Turned by a 9/16 inch spanner, this nut tightens a compression joint on 6.35 mm tube: 1 1/4 turns at 12 N m, about 7 kN of thrust, undone and remade some 20 times and baked at 300 °C. Taking the end face of the stainless body as datum, the body's 7/16-20 UNF thread runs back 7.6 mm, the first 0.85 mm of it chamfered, and its hexagon begins at 10.4 mm; outward lie a loose 9.1 mm ring and then the ring to be pushed, which has a 9.6 mm collar needing to be centred and a back sloping 15° off square to its farthest point at 4.7 mm. Before tightening, the nut's outer end must stand 7.1 to 7.7 mm out so that ready-cut tubes fit, and bolts passing alongside leave a space 20 mm across; the yearly quantity is 2,000.

Drawn 304 hexagon, 14.29 mm across flats, fits the spanner without milling. Outside the 11.11 mm thread it leaves 80 mm² of metal, so 7 kN gives about 90 MPa, against the cold-drawn bar's 515 MPa. Corners trimmed to 16.2 mm stay well inside the 20 mm space.

The nut is 12.7 mm long and its outer end stands 7.4 mm out. Its thread is 7.4 mm long: 3.4 full threads engage at the start, and there is room for the 1.59 mm of travel before the core reaches the body. The mouth begins 5.1 mm from the body's hexagon.

A 9.8 mm core centres the collar within 0.1 mm. The drive shoulder slopes at the collar's 15°, so it pushes the ring forward and also inward. A 6.5 mm hole with a small chamfer admits the tube.

Thread, core, shoulder and hole are cut in one chucking. Stainless on stainless galls, so the inside is silvered, which also survives the bake.

The part in FreeCAD (millimetres):

```python
"""Nut: z = 0 is the threaded mouth, 5.3 mm behind the body's end face before tightening; z runs outwards."""

import math

import FreeCAD as App
import Part
from FreeCAD import Vector


def slope(angle):
    return math.tan(math.radians(angle))


THREAD_D = 11.11
DRIVE_ANGLE = 15  # of the nut's shoulder and the collar's back
NUT_AF, NUT_CORNERS, NUT_L, NUT_FACE_D, NUT_BEVEL = 14.29, 16.2, 12.7, 13.4, 30
CROWN_D, CROWN_L, CROWN_R = 13.6, 2.8, 0.6
ENTRY_D, ENTRY_L, ENTRY_CHAMFER = 6.5, 2.6, 0.3
NUT_CORE, NUT_THREAD_L, NUT_MOUTH_D = 9.8, 7.4, 11.5  # thread to spare for the 1 1/4 turns of swaging
NUT_HEX_FROM = (NUT_CORNERS - NUT_FACE_D) / 2 * slope(NUT_BEVEL)
NUT_HEX_TO = NUT_L - CROWN_L - (NUT_CORNERS - CROWN_D) / 2 * slope(NUT_BEVEL)
SHOULDER_Z = NUT_L - ENTRY_L
CORE_DEPTH = SHOULDER_Z - (NUT_CORE - ENTRY_D) / 2 * slope(DRIVE_ANGLE)

# half section in the YZ plane, from the crown's rounding round the bore and back
section = [Vector(0, r, z) for r, z in (
    (CROWN_D / 2 - CROWN_R, NUT_L),
    (ENTRY_D / 2 + ENTRY_CHAMFER, NUT_L), (ENTRY_D / 2, NUT_L - ENTRY_CHAMFER),
    (ENTRY_D / 2, SHOULDER_Z), (NUT_CORE / 2, CORE_DEPTH),
    (NUT_CORE / 2, NUT_THREAD_L), (THREAD_D / 2, NUT_THREAD_L),
    (THREAD_D / 2, (NUT_MOUTH_D - THREAD_D) / 2),
    (NUT_MOUTH_D / 2, 0), (NUT_FACE_D / 2, 0), (NUT_CORNERS / 2, NUT_HEX_FROM),
    (NUT_CORNERS / 2, NUT_HEX_TO), (CROWN_D / 2, NUT_L - CROWN_L),
    (CROWN_D / 2, NUT_L - CROWN_R))]
crown_mid = Vector(0, CROWN_D / 2 - CROWN_R + CROWN_R * math.cos(math.radians(45)),
                   NUT_L - CROWN_R + CROWN_R * math.sin(math.radians(45)))
crown_arc = Part.Arc(section[-1], crown_mid, section[0]).toShape()
profile = Part.Face(Part.Wire(Part.makePolygon(section).Edges + [crown_arc]))
nut = profile.revolve(Vector(0, 0, 0), Vector(0, 0, 1), 360)

hex_r = NUT_AF / 2 / math.cos(math.radians(30))
corners = [Vector(hex_r * math.cos(math.radians(60 * i)), hex_r * math.sin(math.radians(60 * i)), 0)
           for i in range(6)]
hexagon = Part.Face(Part.makePolygon(corners + corners[:1]))
nut = nut.common(hexagon.extrude(Vector(0, 0, NUT_L)))

result = nut
Part.show(result)
```
